- Joins the front and rear corner posts of a welded cabinet frame, 1,000 mm deep, at floor and roof level on both sides. 480 a year.
- Datum: the inner face of the posts' side walls. Each wall is flat from 14 to 60 mm from the cabinet's end; the beam is joined to it there.
- Inside each post another wall stands 24 mm from the datum.
- The lower beam stands on the floor plate and is joined to it. The upper beam lies under the roof.
- Side panels fasten with M5 screws, 29 mm above the floor plate or 29 mm below the roof. From mid-depth these are at 0 and ±380 mm on the right, and at ±380 and 200 mm toward the front on the left.
- The roof takes one M5 screw at mid-depth, 14 mm inward of the datum.
- Load: a side panel of about 14 kg, shared by two beams. Indoor use.

Floor and roof ask for the same row of screws, 29 mm from their faces. A web 58 high puts that row in its middle, so one piece serves at both levels and, turned round, on both sides.

It is 2 mm DC01 sheet, punched and folded to an angle, then welded and coated with the frame. The top flange is 22 wide: it takes the roof screw at 14 and stays 2 mm clear of the posts' inner walls.

The length of 968 starts 2 mm past each post's bend and leaves a 44 mm lap for welding.

Plain 2 mm sheet would hold only two and a half turns of M5. The punch therefore draws a collar at each hole, which gives 4 mm of thread, or five turns. Every beam gets all the side holes, alike about its middle, so either side's panels fit.

The part in build123d (millimetres):

```python
"""Side beam."""

from math import copysign
from build123d import *

FRAME_T = 2
COLLAR_H = {3: 1.3, 5: 2}
DEPTH = 1000
POST_R = 14
BEAM_H = 58
BEAM_LIP = 22
ROOF_SIDE_SCREW = 14
SIDE_SCREW_YS = (-380, -200, 0, 200, 380)
Z = Vector(0, 0, 1)
CUT = Mode.SUBTRACT
CENTRE = [(0, 0)]


def outline(*corners):
    """A polygon of (u, v) corners; (u, v, radius) rounds one."""
    with BuildSketch() as sketch:
        Polygon(*[c[:2] for c in corners], align=None)
        for c in corners:
            if len(c) > 2:
                fillet(sketch.vertices().sort_by_distance((*c[:2], 0))[0], c[2])
    return sketch.sketch


def repeated(sketch, points):
    return Sketch([sketch.face().moved(Pos(*p)) for p in points])


def discs(d, points=CENTRE):
    with BuildSketch() as sketch:
        Circle(d / 2)
    return repeated(sketch.sketch, points)


def folded(t, *corners):
    """Section of sheet that lies to the left of the corners; inner radius t, or a corner's third number."""
    points = [Vector(*c[:2]) for c in corners]
    lefts = [Z.cross((b - a).normalized()) for a, b in zip(points, points[1:])]
    near, far = [], []
    for c, p, before, after in zip(corners, points, lefts[:1] + lefts, lefts + lefts[-1:]):
        q = p + (before + after) * (t / (1 + before.dot(after)))
        r, turn = c[2] if len(c) > 2 else t, before.cross(after).Z
        radii = ((), ()) if abs(turn) < 1e-9 else ((r + t,), (r,)) if turn > 0 else ((r,), (r + t,))
        near.append((p.X, p.Y, *radii[0]))
        far.append((q.X, q.Y, *radii[1]))
    return outline(*near, *far[::-1])


def prism(sketch, axis, start, end, mode=Mode.ADD):
    """Extrudes along an axis; the sketch is in (y, z), (x, z) or (x, y)."""
    low, high = sorted((start, end))
    plane = {"x": Plane.YZ.offset(low), "y": Plane.XZ.offset(-high), "z": Plane.XY.offset(low)}[axis]
    extrude(plane * sketch, amount=high - low, dir=plane.z_dir, mode=mode)


def holes(d, points, axis, start, end):
    prism(discs(d, points), axis, start, end, CUT)


def tapped_collars(points, axis, face, back, d=5):
    """Threads in collars that are drawn out of the sheet's back"""
    top = back + copysign(COLLAR_H[d], back - face)
    prism(discs(d + abs(back - face), points), axis, back, top)
    holes(d, points, axis, face, top)


half = DEPTH / 2 - POST_R - FRAME_T
with BuildPart() as beam:
    prism(folded(FRAME_T, (BEAM_LIP, BEAM_H), (0, BEAM_H), (0, 0)), "y", -half, half)
    tapped_collars([(y, BEAM_H / 2) for y in SIDE_SCREW_YS], "x", 0, FRAME_T)
    tapped_collars([(ROOF_SIDE_SCREW, 0)], "z", BEAM_H, BEAM_H - FRAME_T)

result = beam.part
```
